Users lift the rotor of a benchtop centrifuge off at the push of a button. This head, on the motor's shaft, centres, drives and holds it. Heights are in mm from the top of the hub's conical seat.
- Shaft: 1 in 5 taper, 16 mm at -25, ending at -6 with an M5 thread; two flats at -18.
- Rotor hub: 30 mm bore above 0; below it a cone, 35° to the axis, that opens to 41 mm; ceiling at 24.
- Two pawls, 6.4 mm thick, tops at 18.5. They turn on 4 mm pins at (6.5, 5.5) and (-6.5, -5.5), stay within 10.5 mm of the x axis and are sprung at 15.25.
- Those pins start at 5, have a 3.2 mm neck at 8.5 for a set screw and reach up into the hub, to drive it.
- Button's plunger: 7 mm, down to 12.5.
- 1.5 N m at 4,400 rpm; spilt samples, ethanol.
- 3,000 a year.

303 stainless turns well and stands spills and ethanol. The head is turned from it, then milled and drilled.

A 29.94 mm cylinder guides the hub with 0.03 mm of air all round, and the 35° cone stops and centres it. A cone that wide doesn't wedge, so the rotor lifts off by hand. The 1 in 5 taper inside does wedge: a screw draws it onto the shaft, and two set screws reach the flats.

A window 6.5 mm high crosses the head and leaves the pawls 0.1 mm. A 3 mm cutter that stopped at its faces would leave its four long corners with a 1.5 mm radius; the pawls come right up to the side walls, so they would jam there before they hold the rotor. Each corner therefore has a relief: the cutter runs 0.5 mm past both faces. Its centre then passes 1.41 mm from the corner, less than its radius, so the corner is cut clear. The pin holes pass through its 5 mm roof and go on below it, so each pin is held on both sides of its pawl. It needs that, as it also drives the rotor with 1,500 / (2 x 8.5) = 88 N. A set screw from the side keeps each pin in.

A 9 mm bore takes the shaft's screw and, above it, the plunger with 1 mm all round. The top ends 0.5 mm under the hub's ceiling.

The model, in FreeCAD:

```python
"""Drive head."""

import math
import FreeCAD as App
import Part
from FreeCAD import Vector

CLEAR = {3: 3.4, 4: 4.5, 5: 5.5, 6: 6.6}
HEAD_R = 15
HEAD_PLAY = 0.03
CONE = 35
SKIRT_R = 21
HEAD_Z, WINDOW_Z, WINDOW_HALF = (-25, 23.5), (12, 18.5), 10.5
CUTTER_R, RELIEF = 1.5, 0.5
TAPER_R = 8
TAPER = 0.1
TAPER_TOP = -4
SCREW_SEAT = 3
GRUB_Z = -18
PIVOT = (6.5, 5.5)
PIN_Z = (5, 31.5)
NECK_Z = 8.5
PAWL_SPRING_Z = sum(WINDOW_Z) / 2


def turned(profile):
    """A solid of revolution about z, from (radius, height) corners."""
    points = [Vector(r, 0, z) for r, z in profile]
    face = Part.Face(Part.makePolygon(points + points[:1]))
    return face.revolve(Vector(0, 0, 0), Vector(0, 0, 1), 360)


def cone_z(r):
    """The height of the seat cone at that radius."""
    return (HEAD_R - r) / math.tan(math.radians(CONE))


def taper_r(z):
    """The motor shaft's taper, 1 in 5."""
    return TAPER_R - (z - HEAD_Z[0]) * TAPER


HEAD_OUTSIDE = [(HEAD_R - 1.5, HEAD_Z[1]), (HEAD_R - HEAD_PLAY, HEAD_Z[1] - 2), (HEAD_R - HEAD_PLAY, cone_z(HEAD_R - HEAD_PLAY)), (SKIRT_R, cone_z(SKIRT_R)), (SKIRT_R, HEAD_Z[0])]
PIVOTS = [PIVOT, (-PIVOT[0], -PIVOT[1])]
PIN_R = math.hypot(*PIVOT)

low, top = HEAD_Z
head = turned([*HEAD_OUTSIDE, (TAPER_R, low), (taper_r(TAPER_TOP), TAPER_TOP), (CLEAR[5] / 2, TAPER_TOP), (CLEAR[5] / 2, SCREW_SEAT), (4.5, SCREW_SEAT), (4.5, top)])
head = head.cut(Part.makeBox(2 * SKIRT_R, 2 * WINDOW_HALF, WINDOW_Z[1] - WINDOW_Z[0], Vector(-SKIRT_R, -WINDOW_HALF, WINDOW_Z[0])))

# Reliefs along the window's four long corners, where the cutter runs past both faces
inset = CUTTER_R - RELIEF
for y in (inset - WINDOW_HALF, WINDOW_HALF - inset):
    for z in (WINDOW_Z[0] + inset, WINDOW_Z[1] - inset):
        head = head.cut(Part.makeCylinder(CUTTER_R, 2 * SKIRT_R, Vector(-SKIRT_R, y, z), Vector(1, 0, 0)))

# Blind pin holes, ending in the drill's point
pin_end = PIN_Z[0] - 1
pin_hole = turned([(0, pin_end - 0.3 * 4), (2, pin_end), (2, top + 1), (0, top + 1)])
for x, y in PIVOTS:
    head = head.cut(pin_hole.translated(Vector(x, y, 0)))

# Cross holes from the outside into the pin holes
for x, y in PIVOTS:
    head = head.cut(Part.makeCylinder(1.5, 2 * (HEAD_R - PIN_R), Vector(x, y, NECK_Z), Vector(x, y, 0)))

# Pawl spring and grub screw holes, right through along y
for z in (PAWL_SPRING_Z, GRUB_Z):
    head = head.cut(Part.makeCylinder(2, 2 * SKIRT_R + 2, Vector(0, -SKIRT_R - 1, z), Vector(0, 1, 0)))

result = head
Part.show(result)
```
